Six of these in each router, 6,000 a year, let an owner press a guide wheel against its track and then lock it. The part turns in a reamed 9 mm hole through a 6 mm steel plate and takes the wheel's M5 axle screw, which comes from the far side through a 14 mm spacer that bears on the plate. The axle must shift by at least 0.6 mm either way from its middle position, and the wheel loads it with up to 230 N along the axle and 210 N across it. A person with an ordinary spanner sets it from the open side of the plate. At two of the six, the Z slide's guide blocks pass 4 mm off that side when the slide is low, and the part must stay clear of them.

Adjusting and locking can be one part if the axle's thread sits off centre in a round spigot. I turn the spigot on 12 mm hexagon bar, so the bar itself supplies the spanner flats. Free-cutting steel suits the turning and the M5 thread.

The thread is 0.75 mm off the spigot's axis. Starting with the throw level, a quarter turn moves the axle 0.75 mm toward or away from the track. On the thin side 1.2 mm of steel remains outside the thread.

The spigot is 8.95 mm in diameter, which turns freely in the 9 mm hole with little play. It is 5.6 mm long in a 6 mm plate. Being 0.4 mm short, it never touches the spacer, so the screw clamps the plate between spacer and hexagon and locks the setting. The head is 3 mm high, which leaves 1 mm to the guide blocks, and the thread runs through the whole 8.6 mm. A 0.5 mm chamfer leads the spigot in.

CAD program (FreeCAD, mm):

```python
"""Eccentric."""

import math

import FreeCAD as App
import Part
from FreeCAD import Vector

LEAD_IN = 0.5  # chamfer of seats and spigots
ECC_AF, ECC_H, ECC_THROW = 12, 3, 0.75  # eccentric nut
ECC_D = 8.95
ECC_L = 5.6

nut = Part.makeCylinder(ECC_D / 2, ECC_L, Vector(0, 0, -ECC_L))
bottom = [e for e in nut.Edges if e.CenterOfMass.z < -ECC_L + 0.01]
nut = nut.makeChamfer(LEAD_IN, bottom)

corner_r = ECC_AF / 2 / math.cos(math.radians(30))
corners = [
    Vector(corner_r * math.cos(math.radians(60 * i)), corner_r * math.sin(math.radians(60 * i)), 0)
    for i in range(6)
]
hexagon = Part.Face(Part.makePolygon(corners + [corners[0]]))
nut = nut.fuse(hexagon.extrude(Vector(0, 0, ECC_H))).removeSplitter()

hole = Part.makeCylinder(5 / 2, ECC_L + ECC_H + 2, Vector(ECC_THROW, 0, -ECC_L - 1))
nut = nut.cut(hole)

result = nut
Part.show(result)
```
